Behind a breaker's front wall, a spring snaps a pointer over when the breaker is ready to close. This part holds the fixed end of that spring and the pointer's stop.

- Datum: the pointer's axis, seen from the front, and the wall's inner face.
- The wall is 3 mm stainless 304. A round 18 mm boss on the axis projects 12 mm inside.
- Spring post: a 4 mm grooved pin, pressed in, 99.2 mm left and 15.4 mm below. The spring is 7 mm across, runs 8 mm behind the wall and pulls up to 28 N.
- Stop: a 5 mm pin, welded in, 13.4 mm left and 13.4 mm below, which meets an arm 12 to 16 mm behind the wall with about 11 N.
- The enclosure is IP54, so the wall may not be pierced again.
- A neighbouring plate begins 122 mm to the left.
- We need 1,500 a year.

Pins set straight into the wall would need holes through it, so both sit in a plate that is welded to its inside. The plate is stainless 304 like the wall, which suits the weld and needs no coating.

An 18.2 mm hole fits over the boss and centres the plate on the pointer's axis. The distances from axis to stop and post then come from one cut piece and not from measuring on the wall.

The spring's coils begin 8 - 3.5 = 4.5 mm behind the wall. A plate 4 mm thick leaves them 0.5 mm, and still holds the spring post over a length equal to its diameter. The spring pulls 4 mm above the plate's face, so the post bends with only 28 N x 4 mm = 0.11 N m.

The outline is a belt round three circles: 15 mm radius at the boss, 7 mm at the stop and at the post. It ends 106 mm to the left, clear of the next plate. It is laser-cut flat, and the pin holes are drilled.

The model, in CadQuery:

```python
"""Flag plate. Centred on the charge pointer's boss behind the wall, it carries that pointer's stop and the post of its spring.
Seen from the front, x is to the right and y is up. z points to the front: z = 0 is the face away from the wall, and z = 4 lies on the wall's inner face."""

import math
import cadquery as cq


def polar(radius, degrees):
    return cq.Vector(radius * math.cos(math.radians(degrees)), radius * math.sin(math.radians(degrees)))


def heading(v):
    return math.degrees(math.atan2(v.y, v.x))


FORK_PIN_D = 5
BOSS_D = 18
ARM_T = 4
FLAG_SPRING = (1, 7, 62, 74, 111)  # wire, outside, active coils, free length, fitted length with the eyes; 28 N, or 16 N with the pointer on its stop: 0.2 N m at least, three times the drag of the seal round the pointer's spindle
POST_D = 4
POST_NECK = 2.4


def span(spring, neck=POST_NECK):
    """Between the centres of the two pins that a tension spring hooks on."""
    return spring[4] - 2 * spring[0] - neck


FLAG_POST = polar(16, 80)
FLAG_STOP = polar(19, 225)


def belted(*circles):
    """The outline of a belt laid anticlockwise round circles (centre, radius)."""
    normals = [heading(b - a) - math.degrees(math.acos((ra - rb) / (b - a).Length)) for (a, ra), (b, rb) in zip(circles, circles[1:] + circles[:1])]
    bends = [[c + polar(r, normals[k - 1] + (normals[k] - normals[k - 1]) % 360 * t) for t in (0, 0.5, 1)] for k, (c, r) in enumerate(circles)]
    start, middle, end = bends[0]
    outline = cq.Workplane("XY").moveTo(start.x, start.y).threePointArc(middle, end)
    for start, middle, end in bends[1:]:
        outline = outline.lineTo(start.x, start.y).threePointArc(middle, end)
    return outline.close()


post = FLAG_POST + polar(span(FLAG_SPRING), 197)

result = (
    belted((cq.Vector(0, 0), 15), (post, 7), (FLAG_STOP, 7))
    .pushPoints([(0, 0)]).circle((BOSS_D + 0.2) / 2)
    .pushPoints([(FLAG_STOP.x, FLAG_STOP.y)]).circle((FORK_PIN_D + 0.1) / 2)
    .pushPoints([(post.x, post.y)]).circle(POST_D / 2)
    .extrude(ARM_T)
)
```
